Worm wheel for the pan and tilt axes of a camera head, the same piece on both. Heights start at the end that faces a bearing.

The worm is hardened steel, module 1, single start, right-hand, 12 mm pitch diameter. Its axis lies 36 mm from the shaft's and 16 mm up. One turn of the wheel takes 60 turns of the worm. The shaft is 24.99 mm, with a flat 1 mm deep and 9 mm long, centred 6 mm up. On the pan axis the wheel fills the 21 mm between a 6805 bearing, whose inner ring is 28.8 mm across, and a circlip.

A 3 mm pin must stand out of the far end at radius 22, for a home sensor. Torque is 7 N m at most, at slow speed, with grease packed for life. We need 100 a year.

A 12 mm worm at 36 mm centres leaves a 60 mm pitch circle, so the wheel has 60 teeth of module 1. Phosphor bronze runs well on hardened steel with grease that is never renewed.

At 7 N m the teeth carry 7 / 0.030 = 233 N. That is little for a 10 mm face, so they are hobbed straight through, without a throat. The wheel then needs no exact height against the worm, which helps a piece that serves two axes.

The blank is turned to 21 mm. The teeth take the top 10 mm, centred at 16. Below is a 40 mm hub with an M5 cross hole at 6 mm for the set screw on the flat. The hub's first 1.5 mm is only 28.5 mm across, so it touches the bearing's inner ring and not its seal. A reamed hole at radius 22 holds the home pin.

CAD program (CadQuery, mm):

```python
"""Head wheel."""

from math import acos, cos, pi, radians, sin, tan
import cadquery as cq

LEAD_IN = 0.5
PRESS = -0.02
HEAD_GEAR = (1, 60, 10)
WORM_Q, BACKLASH, PRESSURE_ANGLE = 12, 0.1, 20  # backlash in modules
HEAD_SHAFT_D = 25
WHEEL_HUB_L = 11
WHEEL_GRUB_Z = 6
FLAG_R = 22


def teeth(gear, z):
    """The section of a helical worm wheel at z from its middle, with a tooth on +X there."""
    # The head's balanced, lightly loaded wheels are hobbed straight through, without a throat
    module, count, _ = gear
    pitch, alpha = module * count / 2, radians(PRESSURE_ANGLE)
    base, root, tip = pitch * cos(alpha), pitch - 1.22 * module, pitch + module
    involute = lambda a: tan(a) - a
    half = lambda r: (pi / 2 - BACKLASH) / count + involute(alpha) - involute(acos(min(base / r, 1)))
    radii = [root + (tip - root) * k / 5 for k in range(6)]

    def at(r, a):
        return r * cos(a), r * sin(a)

    start = z / WORM_Q / pitch
    section = cq.Workplane("XY", origin=(0, 0, z)).moveTo(*at(root, start - half(root)))
    for k in range(count):
        middle = 2 * pi * k / count + start
        section = (
            section
            .spline([at(r, middle - half(r)) for r in radii[1:]], includeCurrent=True)
            .lineTo(*at(tip, middle + half(tip)))
            .spline([at(r, middle + half(r)) for r in radii[-2::-1]], includeCurrent=True)
            .lineTo(*at(root, middle + 2 * pi / count - half(root)))
        )
    return section.close().val()


def toothed(gear, middle=0):
    width = gear[2]
    wheel = cq.Solid.makeLoft([teeth(gear, -width / 2), teeth(gear, width / 2)], True)
    return cq.Workplane(obj=wheel).translate((0, 0, middle))


face = HEAD_GEAR[2]
length = WHEEL_HUB_L + face

hub = (
    cq.Workplane("XZ")
    .polyline([
        (0, 0),
        (14.25 - LEAD_IN, 0),
        (14.25, LEAD_IN),
        (14.25, 1.5),
        (20 - LEAD_IN, 1.5),
        (20, 1.5 + LEAD_IN),
        (20, length),
        (0, length),
    ])
    .close()
    .revolve(360, (0, 0), (0, 1))
)

# Threads are plain, at the major diameter
grub = cq.Workplane("YZ", origin=(20, 0, WHEEL_GRUB_Z)).circle(5 / 2).extrude(-10)

result = (
    hub.union(toothed(HEAD_GEAR, WHEEL_HUB_L + face / 2))
    .faces(">Z")
    .workplane(origin=(0, 0, 0))
    .pushPoints([(0, 0)])
    .cskHole(HEAD_SHAFT_D, HEAD_SHAFT_D + 2 * LEAD_IN, 90)
    .pushPoints([(FLAG_R, 0)])
    .hole(3 + PRESS, face)
    .cut(grub)
)
```
